The gearbox of a robot's side brush needs its upper half, which also carries the motor and hangs the whole unit in the robot. Datum: brush axis at the tub's rim, x along the train, z up.

The tub has two 12.2 mm radii, at x = 0 and 37.5, and screws of 2.2 mm at (23, ±13.4). Chassis bosses for 2.9 mm screws stand level with the rim at (13, 17) and (53, −11.5). A jam twists the unit with 0.125 N·m.

The motor, 32 mm across, stands on top at x = 37.5, with a 6.4 mm boss and M2.5 threads at y = ±7.5, usable for 3 mm; its screws are 4 mm long. The output shaft ends in a 3.4 mm journal reaching z = 1.4. Gear pins of 2 mm at x = 12.5 and 25 end at z = 1.5. The gear at 12.5 has its hub's top at −3.0; the one at 25 spins between −2.9 and −0.3 with 9.85 mm radius, and its 4 mm hub rises to −0.1. Yearly need 200,000.

One ABS plate does three jobs: bearing, motor mount and bracket. It is 1.5 mm thick, which lets the 4 mm motor screws enter 2.5 mm of the 3 mm allowed. A 6.5 mm hole centres the motor's boss.

Two ears reach the chassis bosses. They are 49 mm apart, so the jam's 0.125 N·m is only 2.5 N on each.

The gear at x = 12.5 lies deep, so a 4.4 mm post reaches down to −2.85. It steadies the pin over more than 4 mm and stops 0.15 mm above the gear's hub. The post can't be much thicker, because the neighbouring gear's teeth pass it by about 0.4 mm. Its seat is closed above by a small cap.

The pin at 25 has a plain through hole, which the motor covers. The journal runs in a 3.6 mm bore, with 0.2 mm of play. Posts, ears and holes all draw in one direction.

CAD program (build123d, mm):

```python
"""Brush lid."""

import math
from build123d import *

DRAFT, DEEP_DRAFT, DEEP = 1.0, 0.6, 20  # degrees; faces deeper than DEEP take the smaller draft
ST29 = {"d": 2.9, "head": (5.5, 2.4), "pilot": 2.3, "clear": 3.2, "boss": 6.2}  # thread-forming screws
ST22 = {"d": 2.2, "head": (4.2, 1.8), "pilot": 1.7, "clear": 2.4, "boss": 4.8}
M25 = {"d": 2.5, "head": (5, 2.1), "clear": 2.8}
SLIP = 0.03
PLAY = 0.2
PINION_TEETH = 12
GEAR_PIN_D = 2
BRUSH_STAGES = [(0.5, PINION_TEETH, 38)] * 3  # 31.8 to 1
MOTOR_500 = {"d": 32, "body": 19.5, "boss": (6.4, 1.2), "shaft": (2, 6.5), "screws": 7.5, "thread": 2.5, "tapped": 3, "seat": 1.5, "tabs": 3.5}
BRUSH_CASE_H = 10.5
BRUSH_WALL = 1.5
BRUSH_GEAR_W = 2.6
BRUSH_CASE_R = 12.2
BRUSH_LID_SCREWS, BRUSH_EARS = [(23, 13.4), (23, -13.4)], [(13, 17), (53, -11.5)]
SPINDLE_D = 3.4
ADD, CUT = Mode.ADD, Mode.SUBTRACT


def polar(radius, angle, centre=(0, 0)):
    return centre[0] + radius * math.cos(math.radians(angle)), centre[1] + radius * math.sin(math.radians(angle))


def draft_of(depth):
    return DEEP_DRAFT if abs(depth) > DEEP else DRAFT


def lean(depth):
    return abs(depth) * math.tan(math.radians(draft_of(depth)))


def rise(z0, z1, mode=ADD, outline=None, at=Plane.XY, taper=1):
    """Extrudes the sketch from z0 to z1 with draft: taper 1 narrows toward z1, -1 widens, 0 keeps it straight."""
    way = (0, 0, math.copysign(1, z1 - z0))
    solids = extrude(outline, amount=abs(z1 - z0), dir=way, mode=Mode.PRIVATE).solids()
    if taper:
        sides = lambda solid: [face for face in solid.faces() if abs(face.normal_at().Z) < 0.5]
        solids = [solid.draft(sides(solid), Plane((0, 0, 0), z_dir=way), taper * draft_of(z1 - z0)) for solid in solids]
    add([at.location * Pos(0, 0, z0) * solid for solid in solids], mode=mode)


def post(points, z0, z1, d, mode=ADD, at=Plane.XY):
    """Round posts or pockets with draft, from their root at z0 to the diameter d at z1."""
    root = Plane((0, 0, z0), z_dir=(0, 0, z1 - z0))
    cone = Solid.make_cone(d / 2 + lean(z1 - z0), d / 2, abs(z1 - z0), root)
    add([at.location * Pos(x, y) * cone for x, y in points], mode=mode)


def rod(points, z0, z1, d, mode=ADD, at=Plane.XY):
    cylinder = Solid.make_cylinder(d / 2, abs(z1 - z0), Plane.XY.offset(min(z0, z1)))
    add([at.location * Pos(x, y) * cylinder for x, y in points], mode=mode)


def bore(points, z0, z1, d, at=Plane.XY, lead=0.3, end_d=None):
    """Holes from z0 to z1, with a lead-in at their mouth z0."""
    depth, r = abs(z1 - z0), d / 2
    section = Face(Wire.make_polygon([(0, 0, 0), (r + lead, 0, 0), (r, 0, lead), ((end_d or d) / 2, 0, depth), (0, 0, depth)]))
    pin = Plane((0, 0, z0), z_dir=(0, 0, z1 - z0)).location * Solid.revolve(section, 360, Axis.Z)
    add([at.location * Pos(x, y) * pin for x, y in points], mode=CUT)


def wrap(circles, grow=0):
    """The outline drawn taut round circles (x, y, r), listed anticlockwise."""
    normals = [math.degrees(math.atan2(b[1] - a[1], b[0] - a[0]) - math.acos((a[2] - b[2]) / math.dist(a[:2], b[:2]))) for a, b in zip(circles, circles[1:] + circles[:1])]
    with BuildSketch() as outline:
        with BuildLine():
            for k, here in enumerate(circles):
                ahead, first, last = circles[(k + 1) % len(circles)], normals[k - 1], normals[k]
                ThreePointArc(*(polar(here[2] + grow, first + (last - first) % 360 * part, here) for part in (0, 0.5, 1)))
                Line(polar(here[2] + grow, last, here), polar(ahead[2] + grow, last, ahead))
        make_face()
    return outline.sketch


def centres(stage):
    return stage[0] * (stage[1] + stage[2]) / 2


BRUSH_AXES = [(k * centres(BRUSH_STAGES[0]), 0) for k in range(4)]
BRUSH_CASE = [(*BRUSH_AXES[k], BRUSH_CASE_R) for k in (0, 3)]


def motor_screws(motor, axis, turn):
    return [polar(motor["screws"], turn + half, axis) for half in (0, 180)]


ORIGIN = [(0, 0)]


def gear_lid(circles, screws, thick):
    rise(0, thick, outline=wrap(circles))
    post(screws, 0, thick, ST22["boss"] + 0.8)
    rod(screws, -1, 5, ST22["clear"], CUT)


def motor_holes(motor, axis, turn, screw):
    holes = motor_screws(motor, axis, turn)
    rod(holes, 0.5, motor["seat"], screw["head"][0] + 0.4)
    rod(holes, motor["seat"], 3, screw["head"][0] + 0.4, CUT)
    rod([axis], -1, 3, motor["boss"][0] + 0.1, CUT)
    rod(holes, -1, 3, screw["clear"], CUT)


BRUSH_LAYERS = [BRUSH_WALL + 0.3 + k * (BRUSH_GEAR_W + 0.3) for k in range(3)]  # undersides of the three wheels

with BuildPart() as lid:
    gear_lid(BRUSH_CASE, BRUSH_LID_SCREWS, BRUSH_WALL)
    for x, y in BRUSH_EARS:
        rise(0, BRUSH_WALL, outline=wrap([(x, y, 3.6), (min(x, BRUSH_AXES[3][0] + 3), y / 3, 4.5)]))
    post([BRUSH_AXES[1]], 0.5, BRUSH_LAYERS[2] + 0.05 - BRUSH_CASE_H, 4.4)
    rod(BRUSH_EARS, -1, 5, ST29["clear"], CUT)
    post([BRUSH_AXES[1]], 0.5, BRUSH_WALL + 1.3, 4.6)
    bore([BRUSH_AXES[1]], BRUSH_LAYERS[2] + 0.05 - BRUSH_CASE_H, BRUSH_WALL + 0.1, GEAR_PIN_D + SLIP, lead=0.15)
    bore([BRUSH_AXES[2]], BRUSH_WALL, -1, GEAR_PIN_D + SLIP, lead=0.15)  # the motor covers it
    bore(ORIGIN, 0, 3, SPINDLE_D + PLAY, lead=0.2)
    motor_holes(MOTOR_500, BRUSH_AXES[3], 90, M25)

result = lid.part
```
